In a rotary table this sleeve carries the worm shaft and, when turned about 60°, draws the worm out of its wheel. Depths count inward from the housing's face, on the housing bore's axis.

- Housing: 30 mm bore; 34.5 mm socket with its floor 12.6 mm deep.
- Keeper ring: 31.6 mm opening, end face 8 mm deep; it stands 9 mm out of the housing.
- Shaft: 16 mm journal, 3 mm above the bore's axis in mesh. Its shoulder bears 70 mm deep, and its thrust washer bears 19 mm outside the face.
- The worm must retreat at least 2.2 mm from the wheel.
- Collar: 25 mm bore, starts 10 mm outside, concentric with the shaft.
- M6 lock screw: from above, 20 mm deep.
- M4 stop screw: 16 mm deep, 8 mm below the axis, its point 11 mm out on the side away from the wheel; it limits both ends of the swing.
- Oil arrives from above, 29 mm deep and 3 mm towards the wheel.
- Thrust: 670 N either way.

Both the shaft and the sleeve itself turn here, slowly and oiled, so plain cast iron can be bearing and carrier in one. The outside is turned on one axis, then the nose and the 16 mm bore are cut 3 mm off it. A 60° turn moves the shaft 3 x sin 60° = 2.6 mm away from the wheel.

The body is 29.96 mm across, which leaves 4 mm of wall on the thin side, 3.7 mm in its grooves, and 3 mm behind the stop's flat. That flat, 11 mm from the axis, meets the stop screw at both ends of the swing.

A flange 34.2 mm across and 4.6 mm thick takes the thrust, inward on the socket's floor and outward on the keeper ring, so the lock and stop screws need carry none of it.

The lock's tip bears in a track 0.3 mm deep, where its marks cannot jam the sleeve in the housing. The nose is concentric with the shaft and keeps the collar true to it. A 3 mm hole lets oil down to the journal.

The part in build123d (millimetres):

```python
"""Eccentric sleeve. z = 0 is the housing's face. z points out of the housing, so depths are negative; y points up and x away from the wheel. Constants ending in _X and _Y count from the table's axis. The flange takes the worm's thrust: inward to the socket's floor, outward to the keeper ring."""

from build123d import *

RUNNING = 0.04
RELIEF_W = 2
RELIEF_R = 0.75
HOUSING_X = 97
OIL_D = 3
OILER_X = 68
OILER_Y = 52
MODULE = 1
TEETH = 90
WORM_PITCH_D = 20
AXIS_Y = (MODULE * TEETH + WORM_PITCH_D) / 2
ECCENTRIC = 3
SLEEVE_D, SLEEVE_X, SLEEVE_NECK_D, SLEEVE_OUT, NOSE_D, NOSE_L = 30, 27, 31.4, 10, 25, 9
SLEEVE_IN = HOUSING_X - SLEEVE_X
SOCKET_DEEP = 12.6
SLEEVE_FLANGE_D = 34.2
SLEEVE_FLANGE_T = 4.6
JOURNAL_D = 16
STOP_X = 81
STOP_FLAT = 11
STOP_FLAT_W = 5.5
LOCK_X = 77
LOCK_TRACK_W, LOCK_TRACK_DEEP = 6, 0.3  # the lock's tip bears below the sleeve's running face


def chamfered(points):
    """Corners (r, z) of a half section; a corner (r, z, c) is broken by c."""
    corners = []
    for k, (r, z, *c) in enumerate(points):
        if not c:
            corners.append((r, z))
            continue
        for other in points[k - 1], points[(k + 1) % len(points)]:
            step = (Vector(other[:2]) - Vector(r, z)).normalized() * c[0]
            corners.append((r + step.X, z + step.Y))
    return corners


def half_section(points, round_at=()):
    """round_at: radii of the grooves whose corners are rounded."""
    with BuildSketch(Plane.XZ) as section:
        Polygon(*chamfered(points), align=None)
        for r in round_at:
            fillet(section.vertices().filter_by_position(Axis.X, r - 0.01, r + 0.01), RELIEF_R)
    return section.sketch


SLEEVE_R = (SLEEVE_D - RUNNING) / 2
TRACK_R, TRACK = SLEEVE_R - LOCK_TRACK_DEEP, [LOCK_X - HOUSING_X + side * LOCK_TRACK_W / 2 for side in (-1, 1)]
SLEEVE = [(0, -SLEEVE_IN), (SLEEVE_R, -SLEEVE_IN, 1), (SLEEVE_R, TRACK[0]), (TRACK_R, TRACK[0]), (TRACK_R, TRACK[1]), (SLEEVE_R, TRACK[1]),
          (SLEEVE_R, -SOCKET_DEEP - RELIEF_W), (TRACK_R, -SOCKET_DEEP - RELIEF_W), (TRACK_R, -SOCKET_DEEP), (SLEEVE_FLANGE_D / 2, -SOCKET_DEEP, 0.3),
          (SLEEVE_FLANGE_D / 2, SLEEVE_FLANGE_T - SOCKET_DEEP), (SLEEVE_NECK_D / 2, SLEEVE_FLANGE_T - SOCKET_DEEP), (SLEEVE_NECK_D / 2, SLEEVE_OUT), (0, SLEEVE_OUT)]
NOSE_R = (NOSE_D - RUNNING) / 2


def turned(section):
    with BuildPart() as piece:
        revolve(half_section(section), Axis.Z)
    return piece.part


with BuildPart() as sleeve:
    revolve(half_section(SLEEVE), Axis.Z)
    with Locations((0, ECCENTRIC, SLEEVE_OUT)):
        add(turned([(0, 0), (NOSE_R, 0), (NOSE_R, NOSE_L, 0.5), (0, NOSE_L)]))
        Hole(JOURNAL_D / 2)
    # this flat meets the stop screw at both ends of the swing
    with Locations((STOP_FLAT, 0, STOP_X - HOUSING_X)):
        Box(SLEEVE_D, SLEEVE_D, STOP_FLAT_W, align=(Align.MIN, Align.CENTER, Align.CENTER), mode=Mode.SUBTRACT)
    with Locations(Location((OILER_Y - AXIS_Y, SLEEVE_R, OILER_X - HOUSING_X), (-90, 0, 0))):
        Hole(OIL_D / 2, SLEEVE_R - ECCENTRIC)

result = sleeve.part
```
